This arm carries the motor of a floor sweeper's side brush and lets the brush follow the floor. Two per robot, 2,000 a year.

Datum: the motor's axis at its mounting face, with the motor above it.
- **Motor:** 42 mm across, with a 25 mm spigot 2.5 mm high and four M4 threads on a 32 mm circle. The brush's hub turns 6 mm below the face.
- **Pivot:** an 8 mm cross pin, 118 mm behind the axis and 15 mm above the face, between two plates 60 mm apart. It runs in flanged bushes of 10 mm outside diameter, whose flanges add 1 mm at each side.
- **Guide:** a fixed 6 mm rod crosses the face's level 50 mm ahead of the axis, leaning 9° to it. A 14 mm coil spring round it presses the arm down with 18 N.
- **Motion:** 5.5° down and 2.4° up.
- **Load:** 3.4 N·m when the brush jams.

The motor's reaction twists the arm, and the pivot wants two bearings far apart. A channel answers both: 56 mm wide outside, with 28 mm sides that carry the bushes in reamed 10 mm holes. It is bent from 2.66 mm S235 and zinc-plated. Between its bends the floor is 44.7 mm flat, so the 42 mm motor sits square. The 2.66 mm sheet takes up the spigot and stays clear of the hub.

Ahead of the channel the floor runs on as a nose 32 mm wide, bent up 9° so that it lies square to the rod and the spring sits flat. The spring bends it with only 18 × 24 / 37.7 = 11 MPa.

The rod stands still while the nose swings below the pivot's height. The nose therefore moves 4.7 mm back on the way down and 1.6 mm forward on the way up. Its slot is 6.8 × 14 mm, set 1.5 mm forward, and leaves 5.5 and 2.5 mm.

CAD program (FreeCAD, mm):

```python
"""Brush arm. The origin is on the motor's axis at the bristles' tips, 122 below the motor's face; y points back to the pivot, z up to the motor."""

import math
import FreeCAD as App
import Part
from FreeCAD import Vector

DECK_T = 2.66
BEND_R = 3
BRUSH_TILT = 9  # degrees: how far the brush leans
GEAR_FACE, GEAR_SCREW_R = 122, 16
ARM_WIDTH = 56
ARM_HEIGHT = 26
ARM_SPAN = (-26, 132)
ARM_KNEE = -34
ARM_PIVOT = (118, 137)
STUD_AHEAD = 68
STUD_SLOT = ((0, -1.5), (6.8, 14))

half, floor = ARM_WIDTH / 2, GEAR_FACE - DECK_T
tilt = math.radians(BRUSH_TILT)
outer_r = BEND_R + DECK_T


def rounded_block(half_width, bottom, radius):
    """A block as long as the arm, with its two long bottom edges rounded."""
    length = ARM_SPAN[1] - ARM_SPAN[0]
    block = Part.makeBox(2 * half_width, length, ARM_HEIGHT + 2, Vector(-half_width, ARM_SPAN[0], bottom))
    edges = [e for e in block.Edges if abs(e.Length - length) < 1e-6 and e.CenterOfMass.z < bottom + 1]
    return block.makeFillet(radius, edges)


def on_bend(radius, angle):
    """A point of the knee's bend, at an angle forward from straight down."""
    centre = Vector(0, ARM_KNEE + outer_r * math.tan(tilt / 2), floor + outer_r)
    return centre - Vector(0, math.sin(angle), math.cos(angle)) * radius


# the channel
channel = rounded_block(half, floor, outer_r).cut(rounded_block(half - DECK_T, GEAR_FACE, BEND_R))

# the underside of the arm's level nose, with its origin at the stud
turn = App.Rotation(Vector(1, 0, 0), -BRUSH_TILT)
stud_from_knee = STUD_AHEAD + ARM_KNEE * math.cos(tilt) - floor * math.sin(tilt)
level = App.Placement(Vector(0, ARM_KNEE, floor) + turn.multVec(Vector(0, -stud_from_knee, 0)), turn)

tip_under = level.multVec(Vector(0, -15, 0))
tip_top = level.multVec(Vector(0, -15, DECK_T))
root_under = Vector(0, ARM_SPAN[0], floor)
root_top = Vector(0, ARM_SPAN[0], GEAR_FACE)
section = Part.Wire([
    Part.LineSegment(tip_under, on_bend(outer_r, tilt)).toShape(),
    Part.Arc(on_bend(outer_r, tilt), on_bend(outer_r, tilt / 2), on_bend(outer_r, 0)).toShape(),
    Part.LineSegment(on_bend(outer_r, 0), root_under).toShape(),
    Part.LineSegment(root_under, root_top).toShape(),
    Part.LineSegment(root_top, on_bend(BEND_R, 0)).toShape(),
    Part.Arc(on_bend(BEND_R, 0), on_bend(BEND_R, tilt / 2), on_bend(BEND_R, tilt)).toShape(),
    Part.LineSegment(on_bend(BEND_R, tilt), tip_top).toShape(),
    Part.LineSegment(tip_top, tip_under).toShape(),
])
section.translate(Vector(-16, 0, 0))
nose = Part.Face(section).extrude(Vector(32, 0, 0))
arm = channel.fuse(nose).removeSplitter()

# the motor's boss and screws, and the pivot
holes = [Part.makeCylinder(25.3 / 2, 14, Vector(0, 0, GEAR_FACE - 7))]
for k in range(4):
    angle = math.radians(45 + k * 90)
    at = Vector(GEAR_SCREW_R * math.cos(angle), GEAR_SCREW_R * math.sin(angle), GEAR_FACE - 7)
    holes.append(Part.makeCylinder(4.2 / 2, 14, at))
holes.append(Part.makeCylinder(10 / 2, 2 * (half + 1), Vector(-half - 1, *ARM_PIVOT), Vector(1, 0, 0)))

# the stud's slot
(slot_x, slot_y), (slot_width, slot_length) = STUD_SLOT
r = slot_width / 2
low, high = slot_y - slot_length / 2 + r, slot_y + slot_length / 2 - r
a, b = Vector(slot_x + r, low, -1), Vector(slot_x + r, high, -1)
c, d = Vector(slot_x - r, high, -1), Vector(slot_x - r, low, -1)
slot_outline = Part.Wire([
    Part.LineSegment(a, b).toShape(),
    Part.Arc(b, Vector(slot_x, high + r, -1), c).toShape(),
    Part.LineSegment(c, d).toShape(),
    Part.Arc(d, Vector(slot_x, low - r, -1), a).toShape(),
])
slot = Part.Face(slot_outline).extrude(Vector(0, 0, 5))
holes.append(slot.transformed(level.toMatrix()))

result = arm.cut(holes).removeSplitter()
Part.show(result)
```
